A breaker's short-circuit release needs a winding that carries the full 50 A and pulls in an armature.

- The armature needs an estimated 1,260 to 1,750 ampere-turns. It must move somewhere between 350 and 750 A.
- Heat: no more than 1.5 W at 50 A.
- Core tube: 7 mm outside diameter.
- Steel frame: 15.3 mm between its legs; its web lies 6.8 mm in front of the axis.
- First connection, measured from the axis and the first leg: a copper face 6.7 mm behind the axis, 1.6 mm along and 5 mm to one side. The wire meets it end on.
- Second connection: a copper face 5.6 mm behind the axis, 16.2 to 23.2 mm along and 5 mm to the other side. The wire lies along it.
- Both are welded. Turns may not short together.
- 1,000,000 a year.

The connections lie on opposite sides of the axis, so the winding needs a whole number of turns and a half. With 3.5 turns the armature moves at 1,260 / 3.5 = 360 to 1,750 / 3.5 = 500 A. With 4.5 it could move at 280 A, below the limit; with 2.5 it might wait until 700 A, close to the upper one.

The wire is 2.8 mm enamelled copper. Its length of about 130 mm over 6.2 mm² has 0.37 mΩ, which makes 0.9 W at 50 A. Wire this thick holds its own shape, so it needs no bobbin.

A mean radius of 5 mm leaves 0.1 mm round the tube and 0.4 mm to the web. At 3.2 mm pitch the turns stand 0.4 mm apart, besides their enamel.

One end runs straight back to its pad. The other bends through 90 degrees at 4.2 mm radius and lies 6 mm along the second. A wire bender winds it and strips both ends.

CAD program (CadQuery, mm):

```python
"""Coil. Origin on its axis, X, at the first turn."""

import cadquery as cq

COIL_R = 5
COIL_WIRE = 2.8
COIL_PITCH = 3.2
COIL_TURNS = 3.5
COIL_LEG, COIL_BEND, COIL_TAIL = 6.7, 4.2, 6

length = COIL_TURNS * COIL_PITCH

leg = cq.Edge.makeLine(cq.Vector(0, -COIL_LEG, COIL_R), cq.Vector(0, 0, COIL_R))
helix = cq.Wire.makeHelix(COIL_PITCH, length, COIL_R, lefthand=True).moved(
    cq.Location(cq.Plane(origin=(0, 0, 0), xDir=(0, 0, 1), normal=(1, 0, 0)))
)
bend_end = cq.Vector(length + COIL_BEND, -COIL_BEND, -COIL_R)
bend = cq.Edge.makeTangentArc(
    cq.Vector(length, 0, -COIL_R), cq.Vector(0, -1, 0), bend_end
)
tail = cq.Edge.makeLine(bend_end, bend_end + cq.Vector(COIL_TAIL, 0, 0))
path = cq.Wire.assembleEdges([leg, *helix.Edges(), bend, tail])

result = (
    cq.Workplane("XZ", origin=(0, -COIL_LEG, COIL_R))
    .circle(COIL_WIRE / 2)
    .sweep(path, transition="transformed")
)
```
